Hands lift a 2 kg floor robot by this upper housing, which also frames its dust bin and lid. In mm from the robot's centre on the floor (x right, y forward, z up), 2.9 mm screws come up from the chassis at (±36, 129.5), (±126, −70), (±70, −128), z 56; the bin, 198 wide with its front at y 57.7 and back radius 132.5, rests at z 46.5, its sump passing below through x ±90.5, y −59.5 to 19.5; the lid turns on 3 mm pins at y 77, z 71.5, with arms at x ±105 to 114.4 reaching down to z 51.5 and a hook at y −140; the bumper, inside radius 158.8 about (0, 3), with a top lip that reaches in to radius 145 at z 72.3 to 74, moves back 4. It leaves way for a 16 mm button (0, 85), a 3 mm lamp (0, 110), a micro USB plug (110, 25.5) and 2.8 l/s of air leaving at the back. It also carries a cleaning brush, 136 by 9, at y 66, z 65.5; the lid's catch, on a 2.2 mm screw at (20, −141), z 66.2, and a peg at (31, −138); two clamps on the lid's pins, on 2.6 mm screws at (±97.9, 83.5), z 68.5; and the USB socket's board, on 2.2 mm screws at (110, 14.7) and (110, 36.3), z 63; 60,000 a year.

ABS, injection moulded with outer walls of about 2.2 mm, gives a stiff housing with a good face. The back has a radius of 158 mm. Ahead of y 3 the wall steps in to 153 mm, so at the nose the bumper's wall still has 4.8 mm of air after its 4 mm of travel. Its top lip has only about 0.6 mm behind it and 0.5 mm under it.

A well for the bin is sunk into the deck, 1 mm larger all round and leaning 1 degree, so the bin finds its way in. Its 2 mm floor is cut out for the sump and the air.

The lid's arms need more depth than the deck has, so their pockets are open below, with 0.6 mm on each side. The saddles for the pins are open below too and need no slides.

Five rows of 2 mm slots let the air out at the back. They have about 940 mm² in all, so it leaves at 3 m/s. Three slides form that wall. Six bosses, 6 mm across, reach down to the screws.

CAD program (build123d, mm):

```python
"""Top shell."""

import functools
import math
from build123d import *

DRAFT, RIB_DRAFT, SHUT_DRAFT = 1, 0.6, 3  # the last where the halves of a mould shut on each other
WALL, THIN = 2, 1.6
CORNER = 1
THIN_CORNER = 0.8
SIDES = (1, -1)  # right, left
FAR = 200  # beyond the body
CASE_PILOT = 2.3
PILOT = 2.05
SMALL_PILOT = 1.75
BOSS_D, SMALL_BOSS_D = 5.4, 4.6
BODY_R, NOSE_R, SHELL_WALL = 158, 153, 2.2
SKIRT_Z, NOSE_Z, SHOULDER_Z, DECK_Z, RING_Z, COWL_Z = 10, 20, 67.5, 71, 73, 76.5
DECK_R, COWL_R, STEP_Y = 133.6, 140, 3
WELL_X, WELL_Y, WELL_Z = 100, 58.7, 46.5
GROOVE_X, GROOVE_Y, GROOVE_Z = 101, 60.5, 61
NUB_XS = (72, 93)
POCKET_X, POCKET_Y, POCKET_Z = (104.4, 115), 42, 60
NOTCH_X, NOTCH_Z, SLOT_W, SLOT_Y = 14, 71.8, 8, (-144.6, -138.8)
VENT_Z, VENT_W, VENT_BRIDGE = -38.5, 2, 17.5  # centre of the arcs, slot width, angle of the side bridges
VENT_ARCS = ((83.5, 43), (78, 42), (72.5, 39.5), (67, 36), (61.5, 31))  # radius, half angle
LINE_Z, LINE_RISES, LINE_END, LINE_W, LINE_DEPTH = 40, (22, 18, 14), 18, 0.8, 0.25  # three fine loops round the back
USB_AT, USB_HOLE = (110, 25.5), (8.4, 3.4)  # micro USB B
BUTTON_AT = (0, 85)
BUTTON_D = 16
LAMP_AT, LIGHT_PIPE = (0, 110), (3, 20, 3.8)  # pipe: diameter, length, head
CASE_SCREWS = [(s * x, y) for x, y in ((36, 129.5), (126, -70), (70, -128)) for s in SIDES]
JOINT_Z = 56  # where the shell's bosses meet the chassis
HINGE_Y = 77
HINGE_Z = 71.5
LIP_R = COWL_Z - HINGE_Z
EYE_R = 3.2
CATCH_AT = (20, -141)
CATCH_PEG = (31, -138)
CATCH_Z = 68.3
CATCH_SEAT_Z = 66.2
HINGE_PIN, HINGE_PIN_X = (3, 28), 89.5
SADDLE_XS = (93, 102.8)
CLAMP_AT = (97.9, 83.5)
CLAMP_Z = 68.5
MOUTH_Y = 32
PORT = (48, 7)
GASKET_W = 4
BIN_X = 99
BIN_Y = 57.7
BIN_R = 132.5
SUMP = (-90.5, 90.5, -59.5, 19.5)
SUMP_R = 8
STICK_Z = 65.5
STICK_RESTS = (-45, 25)
FAN_AT = (0, -104)
EYE_D = 26
BOARD_T = 1.6
USB_BOARD_Z = 61.4
USB_SCREWS = [(0, s * 10.8) for s in SIDES]


def rect(x0, x1, y0, y1, r=0):
    with BuildSketch() as s:
        with Locations(((x0 + x1) / 2, (y0 + y1) / 2)):
            RectangleRounded(abs(x1 - x0), abs(y1 - y0), r) if r else Rectangle(abs(x1 - x0), abs(y1 - y0))
    return s.sketch


def about(at, size, grow=0, r=0):
    return rect(at[0] - size[0] / 2 - grow, at[0] + size[0] / 2 + grow, at[1] - size[1] / 2 - grow, at[1] + size[1] / 2 + grow, r)


def grown(box, by, r=0):
    return rect(box[0] - by, box[1] + by, box[2] - by, box[3] + by, r)


def discs(d, *centres):
    with BuildSketch() as s:
        with Locations(*(centres or [(0, 0)])):
            Circle(d / 2)
    return s.sketch


def rings(outside, bore, *centres):
    return discs(outside, *centres) - discs(bore, *centres)


def poly(*points):
    """A third number rounds that corner."""
    area = sum(a[0] * b[1] - a[1] * b[0] for a, b in zip(points, points[1:] + points[:1]))
    with BuildSketch() as s:
        Polygon(*[p[:2] for p in (points if area > 0 else points[::-1])], align=None)
        for x, y, r in (p for p in points if any(p[2:])):
            fillet(s.vertices().sort_by_distance((x, y, 0))[0], r)
    return s.sketch


def prism(sketch, start, end, draft=0, plane=Plane.XY, r=0):
    """The sketch as drawn at start, drawn out to end along the plane's normal, and narrowing on the way by draft; r rounds the edges of its end."""
    way, solids = Vector(0, 0, end - start), []
    for face in sketch.faces():
        solid = Solid.extrude(face.moved(Location((0, 0, start))), way)
        if draft:
            sides = [f for f in solid.faces() if abs(f.normal_at().Z) < 0.5]
            solid = solid.draft(sides, Plane((0, 0, start), z_dir=way), draft)
        if r:
            solid = solid.fillet(r, solid.edges().group_by(Axis.Z)[-1 if end > start else 0])
        solids.append(solid.moved(plane.location))
    return solids[0] if len(solids) == 1 else Part() + solids


def pad(sketch, start, end, draft=0, plane=Plane.XY, r=0):
    add(prism(sketch, start, end, draft, plane, r))


def pocket(sketch, start, end, draft=0, plane=Plane.XY, r=0):
    add(prism(sketch, start, end, draft, plane, r), mode=Mode.SUBTRACT)


def pilots(centres, mouth, end, d=PILOT):
    """Tapered holes for thread-forming screws, with a lead-in."""
    pocket(discs(d + 0.1, *centres), mouth, end, RIB_DRAFT)
    pocket(discs(d + 0.6, *centres), mouth, mouth + math.copysign(0.3, end - mouth), 44)


def bosses(centres, root, tip, outside=BOSS_D, pilot=PILOT, depth=None):
    """Screw bosses, cored down to their root."""
    way = math.copysign(1, tip - root)
    pad(discs(outside, *centres), tip, root, -RIB_DRAFT)
    pilots(centres, tip, tip - way * depth if depth else root + way * 0.3, pilot)


def turned(*profile, at=(0, 0), start=0, arc=360):
    """A profile of (radius, z) points revolved about an upright axis."""
    face = poly(*profile).face().moved(Plane.XZ.location)
    return Solid.revolve(face, arc, Axis.Z).moved(Location((*at, 0), (0, 0, start)))


def mirrored(shape):
    return [shape, shape.mirror(Plane.YZ)]


SIDE, FRONT = Plane.YZ, Plane((0, 0, 0), (-1, 0, 0), (0, 1, 0))  # sketches in (y, z) along x, and in (-x, z) along y


def ahead_of(y, draft=RIB_DRAFT):
    """All that lies ahead of y at the skirt; its back leans by draft."""
    lean = math.tan(math.radians(draft))
    return prism(poly((y + SKIRT_Z * lean, 0), (FAR, 0), (FAR, 90), (y - (90 - SKIRT_Z) * lean, 90)), -FAR, FAR, plane=SIDE)


def nose():
    """All that lies ahead of the shell's step, whose face draws both ways from the foot of the nose wall."""
    y, lean = STEP_Y + 0.4, math.tan(math.radians(RIB_DRAFT))
    return prism(poly((y - NOSE_Z * math.tan(math.radians(SHUT_DRAFT)), 0), (FAR, 0), (FAR, 90), (y - (90 - NOSE_Z) * lean, 90), (y, NOSE_Z)), -FAR, FAR, plane=SIDE)


def bin_outline(grow=0):
    return discs(2 * (BIN_R + grow)) & rect(-BIN_X - grow, BIN_X + grow, -FAR, BIN_Y + grow)


def cowl(inset):
    """The raised front of the top, with its lip rounded about the lid's axis."""
    r = LIP_R - inset
    section = discs(2 * r, (HINGE_Y, HINGE_Z)) + poly((HINGE_Y - r, HINGE_Z), (HINGE_Y - r - 0.06, 68), (FAR, 68), (FAR, HINGE_Z + r), (HINGE_Y, HINGE_Z + r), (HINGE_Y, HINGE_Z))
    edge = COWL_R - inset / 2
    return turned((0, 68.5), (edge + 3.4, 68.5), (edge + 3.2, 71.9 - inset), (edge, COWL_Z - inset, inset), (0, COWL_Z - inset)) & prism(section, -FAR, FAR, plane=SIDE)


@functools.cache
def shell_skin():
    with BuildPart() as skin:
        add(turned((0, SKIRT_Z), (BODY_R, SKIRT_Z), (BODY_R - 1, SHOULDER_Z), (BODY_R - 4, RING_Z - 1.4), (BODY_R - 6, RING_Z - 0.8), (144, RING_Z),
                   (DECK_R + 2.4, RING_Z), (DECK_R + 1, RING_Z - 0.5), (DECK_R + 0.2, DECK_Z), (0, DECK_Z), start=90))
        # the front half steps in behind the bumper
        step = turned((0, 0), (FAR, 0), (FAR, 80), (142, 80), (143.5, 71.9), (149.5, 71.1), (NOSE_R - 0.8, 68), (NOSE_R, NOSE_Z), (0, NOSE_Z), start=-90)
        add(step & nose(), mode=Mode.SUBTRACT)
        add(cowl(0))
        pocket(bin_outline(WELL_X - BIN_X), DECK_Z, WELL_Z, DRAFT, r=THIN_CORNER)
        pocket(rect(-GROOVE_X, GROOVE_X, GROOVE_Y, HINGE_Y - LIP_R - 0.1), DECK_Z, GROOVE_Z, DRAFT, r=CORNER)
        nubs = [rect(s * x - 1.5, s * x + 1.5, WELL_Y - 2, GROOVE_Y + 2) for x in NUB_XS for s in SIDES]
        pocket(rect(-WELL_X + 2, WELL_X - 2, WELL_Y - 1, GROOVE_Y + 1) - nubs, DECK_Z, DECK_Z - 2)
        for x in STICK_RESTS:
            pad(rect(x - 0.7, x + 0.7, GROOVE_Y - 0.5, HINGE_Y - LIP_R + 0.5), GROOVE_Z, STICK_Z, RIB_DRAFT)
        pocket(poly((-NOTCH_X, -DECK_R + 3), (NOTCH_X, -DECK_R + 3), (NOTCH_X - 1, -138), (7, -148), (-7, -148), (1 - NOTCH_X, -138)), NOTCH_Z, RING_Z + 1, -40)
    return skin.part


def shell_room():
    with BuildPart() as room:
        r, z = BODY_R - SHELL_WALL, RING_Z - SHELL_WALL
        add(turned((0, 0), (r + 0.17, 0), (r - 1, SHOULDER_Z - 0.8, WALL), (r - 3, z - 1.2, WALL), (144, z), (DECK_R + 4, z), (DECK_R + 2, DECK_Z - SHELL_WALL), (0, DECK_Z - SHELL_WALL), start=90))
        r = NOSE_R - SHELL_WALL
        add(turned((r + 0.35, 0), (FAR, 0), (FAR, 80), (141, 80), (142, 69.8), (148.3, 69, WALL), (r - 0.8, 67, WALL), start=-90) & ahead_of(STEP_Y - 1.7), mode=Mode.SUBTRACT)
        add(cowl(SHELL_WALL - 0.1))
        well = prism(bin_outline(WELL_X - BIN_X + WALL), DECK_Z, WELL_Z - WALL, DRAFT)
        groove = prism(rect(-GROOVE_X - WALL, GROOVE_X + WALL, WELL_Y + 1, HINGE_Y - LIP_R + WALL - 0.1), DECK_Z, GROOVE_Z - WALL, DRAFT)
        add([well, groove], mode=Mode.SUBTRACT)
        under = lambda z: [e for e in room.edges().filter_by(GeomType.LINE) if abs(e.center().Z - z) < 1e-3 and e.center().Y < GROOVE_Y + 1 and e.length > WELL_X]
        fillet(under(DECK_Z - SHELL_WALL) + under(GROOVE_Z - WALL), CORNER)
    return room.part


def vent_slots():
    with BuildSketch() as s:
        for r, half in VENT_ARCS:
            with BuildLine(mode=Mode.PRIVATE) as line:
                CenterArc((0, VENT_Z), r, 90 - half, 2 * half)
            SlotArc(line.line.edge(), VENT_W)
        with Locations((0, VENT_Z)):
            for angle in (-VENT_BRIDGE, 0, VENT_BRIDGE):
                Rectangle(VENT_W, FAR, rotation=angle, mode=Mode.SUBTRACT)
    return s.sketch


def wall_lines():
    """Three fine grooves that loop round the back; the lower runs end at the vents."""
    layer = turned((BODY_R - LINE_DEPTH, SKIRT_Z), (BODY_R + 3, SKIRT_Z), (BODY_R + 3, SHOULDER_Z), (BODY_R - 1 - LINE_DEPTH, SHOULDER_Z))
    grooves = []
    for rise in LINE_RISES:
        for z, start, end in ((LINE_Z + rise, -90, -LINE_END), (LINE_Z - rise, -67 - (LINE_RISES[0] - rise) / 4, -LINE_END)):
            r = BODY_R - (z - SKIRT_Z) / (SHOULDER_Z - SKIRT_Z) - LINE_DEPTH
            section = (r, z - LINE_W / 2), (r + 2, z - LINE_W / 2), (r + 2, z + LINE_W / 2), (r, z + LINE_W / 2)
            if start == -90:
                grooves.append(turned(*section, start=-180 - end, arc=180 + 2 * end))
            else:
                grooves += mirrored(turned(*section, start=start, arc=end - start))
        loop = rings(2 * rise + LINE_W, 2 * rise - LINE_W, (0, LINE_Z)) & rect(0.3, FAR, 0, FAR)
        grooves += mirrored(prism(loop, BODY_R - 10, BODY_R + 2, plane=SIDE).rotate(Axis.Z, -LINE_END) & layer)
    return grooves


roof, deck = COWL_Z - SHELL_WALL + 0.1, DECK_Z - SHELL_WALL
with BuildPart() as shell:
    add(shell_skin())
    add(shell_room(), mode=Mode.SUBTRACT)
    # openings of the well's floor for the sump, the duct and the fan
    pocket(grown(SUMP, 1, SUMP_R + 1) + about((0, MOUTH_Y), PORT, GASKET_W + 1.5, 5) + discs(EYE_D + 15, FAN_AT), WELL_Z - WALL, WELL_Z)
    for s in SIDES:
        x0, x1 = s * POCKET_X[0], s * POCKET_X[1]
        pad(rect(x0 - s * 3, x1 + s * THIN, POCKET_Y - THIN, HINGE_Y - LIP_R - 1), DECK_Z - 0.5, POCKET_Z, RIB_DRAFT)
        pocket(rect(x0, x1, POCKET_Y, HINGE_Y - 0.5), COWL_Z, POCKET_Z - 1, -RIB_DRAFT)
        pocket(discs(2 * EYE_R + 0.6, (HINGE_Y, HINGE_Z)) + rect(HINGE_Y - 2, HINGE_Y + EYE_R + 1, POCKET_Z, HINGE_Z + 0.5), x0, x1, plane=SIDE)
        # saddles on both sides of the lid's arm: open below, they guide the hinge pin as it is pressed in, and the wall behind the outer one stops it
        for x in SADDLE_XS:
            pad(rect(s * x - 1, s * x + 1, HINGE_Y - 3.6, HINGE_Y + 5), roof + 0.3, CLAMP_Z, RIB_DRAFT)
        add(prism(rect(x1 + s * 0.1, x1 + s * 2.5, HINGE_Y - 4, HINGE_Y + 4), roof + 0.3, CLAMP_Z, RIB_DRAFT) & cowl(0.5))
        seat = discs(HINGE_PIN[0] + 0.2, (HINGE_Y, HINGE_Z)) + poly((HINGE_Y - 1.6, HINGE_Z), (HINGE_Y + 1.6, HINGE_Z), (HINGE_Y + 1.7, 67), (HINGE_Y - 1.7, 67))
        pocket(seat, s * (SADDLE_XS[0] - 2), s * (HINGE_PIN_X + HINGE_PIN[1] + 0.2), plane=SIDE)
    bosses([(s * CLAMP_AT[0], CLAMP_AT[1]) for s in SIDES], roof + 0.3, CLAMP_Z, depth=6.2)
    bosses([CATCH_AT], RING_Z - 1.8, CATCH_SEAT_Z, SMALL_BOSS_D, SMALL_PILOT, 5.4)
    pad(discs(2, CATCH_PEG), RING_Z - 1.8, CATCH_Z, RIB_DRAFT)
    bosses(CASE_SCREWS[:2], roof + 0.3, JOINT_Z, 6, CASE_PILOT)
    bosses(CASE_SCREWS[2:], RING_Z - 1.8, JOINT_Z, 6, CASE_PILOT)
    bosses([(USB_AT[0] + x, USB_AT[1] + y) for x, y in USB_SCREWS], deck + 0.3, USB_BOARD_Z + BOARD_T, SMALL_BOSS_D, SMALL_PILOT)
    pocket(about(USB_AT, USB_HOLE, r=1.2), deck, DECK_Z)
    pocket(discs(BUTTON_D + 0.5, BUTTON_AT), roof, COWL_Z)
    pocket(discs(LIGHT_PIPE[0] - 0.05, LAMP_AT), roof, COWL_Z)
    pocket(rect(-SLOT_W / 2, SLOT_W / 2, *SLOT_Y), deck, RING_Z)
    pocket(vent_slots(), -BODY_R - 1, -140, plane=FRONT)
    add(wall_lines(), mode=Mode.SUBTRACT)

result = shell.part
```
